Each of a cleaning robot's two drive wheels has a spur train, and we lack its last intermediate gear. That makes 120,000 a year.

It turns on a fixed 2.00 mm hardened steel pin between two faces 10.9 mm apart. Take the lower face as zero.

- Driver: acetal pinion, 12 teeth, module 0.7, profile shift +0.3, teeth from 6.3 to 10.8, axis 16.1 mm away.
- Driven: acetal gear, 30 teeth, module 0.8, shift -0.3, teeth from 0.1 to 6.5, axis 16.8 mm away.

Pressure angle is 20°. The gear runs at about 210 rpm, greased, in a closed case. It carries 0.10 N·m continuously and 0.28 N·m at the motor's current limit.

The centre distances settle the teeth: 2 × 16.1 / 0.7 - 12 = 34 for the wheel, and 2 × 16.8 / 0.8 - 30 = 12 for the pinion. Shifts are the opposite of each mate's, which also thickens the small pinion's roots.

Both mates are acetal, so this gear is PA6; unlike plastics wear less on each other. Moulding wheel and pinion as one piece needs no joint for the torque.

The pinion is the weak place. At the current limit its teeth carry 0.28 / 0.0048 = 58 N. Over 6.4 mm of contact, with a form factor of 0.3, that is 58 / (6.4 × 0.8 × 0.3) = 38 MPa, acceptable for short stalls. Continuous load gives 14 MPa.

The wheel is 4 mm wide. A 2 mm deep ring cored from its face leaves a 2 mm web, so the thick middle doesn't sink and pull the teeth out of round. Overall length is 10.7, leaving 0.2 end play. The bore is 2.15.

The model, in CadQuery:

```python
"""Third gear, drawn upside down: z = 0 is the wheel's cored face, 10.8 above the brief's zero, and +z points down toward that zero.

LAYER_C, GEAR_TOP and GEAR_FOOT are heights in the case, counted upward from 1.8 below the brief's zero.
"""

import math
import cadquery as cq

LEAD = 0.3
STAGE_3 = (0.7, 12, 34)
STAGE_4 = (0.8, 12, 30)
SHIFT, BACKLASH = 0.3, 0.16  # in modules
PIN_BORE = 2.15
LAYER_C = 8.6
GEAR_TOP = 12.6
GEAR_FOOT = 1.9


def tan(degrees):
    return math.tan(math.radians(degrees))


def polar(radius, angle):
    return radius * math.cos(math.radians(angle)), radius * math.sin(math.radians(angle))


def spun(profile):
    """The profile (r, z) revolved about the upright axis."""
    return cq.Workplane("XZ").polyline(profile).close().revolve(360, (0, 0, 0), (0, 1, 0))


def teeth(module, count, shift):
    """Involute teeth of 20 degrees, one of them centred on +x."""
    pitch = module * count / 2
    base, tip, root = pitch * math.cos(math.radians(20)), pitch + module * (0.95 + shift), pitch - module * (1.25 - shift)

    def flank(r, side):
        slope = math.degrees(math.acos(min(base / r, 1)))
        return side * (math.degrees((math.pi / 2 + 2 * shift * tan(20) - BACKLASH / 2) / count + tan(20) - tan(slope)) - 20 + slope)

    step, outline = 360 / count, cq.Workplane("XY")
    for k in range(count):
        rise, fall = [[polar(r, k * step + flank(r, side)) for r in (base, (base + tip) / 2, tip)] for side in (-1, 1)]
        feet = [polar(root, k * step + flank(base, side)) for side in (-1, 1)]
        outline = outline.lineTo(*feet[0]) if k else outline.moveTo(*feet[0])
        outline = (
            outline.lineTo(*rise[0])
            .threePointArc(rise[1], rise[2])
            .lineTo(*fall[2])
            .threePointArc(fall[1], fall[0])
            .lineTo(*feet[1])
        )
    return outline.close()


def pinion_of(stage):
    return teeth(stage[0], stage[1], SHIFT)


def wheel_of(stage):
    return teeth(stage[0], stage[2], -SHIFT)


def groove(inner, outer, face, floor):
    """A ring cored out of a thick face."""
    lean = abs(floor - face) * tan(2)
    return spun([(inner, face), (outer, face), (outer - lean, floor), (inner + lean, floor)])


def gear_bore(height):
    """A through bore without draft, chamfered at both mouths."""
    r = PIN_BORE / 2
    return spun([(0, 0), (r + LEAD, 0), (r, LEAD), (r, height - LEAD), (r + LEAD, height), (0, height)])


wheel = STAGE_3
pinion = STAGE_4
wide = GEAR_TOP - LAYER_C
height = GEAR_TOP - GEAR_FOOT

gear = (
    wheel_of(wheel).extrude(wide)
    .union(pinion_of(pinion).extrude(height))
    .cut(gear_bore(height))
    .cut(groove(2.6, wheel[0] * (wheel[2] / 2 - 4.5), 0, wide - 2))
)

result = gear
```
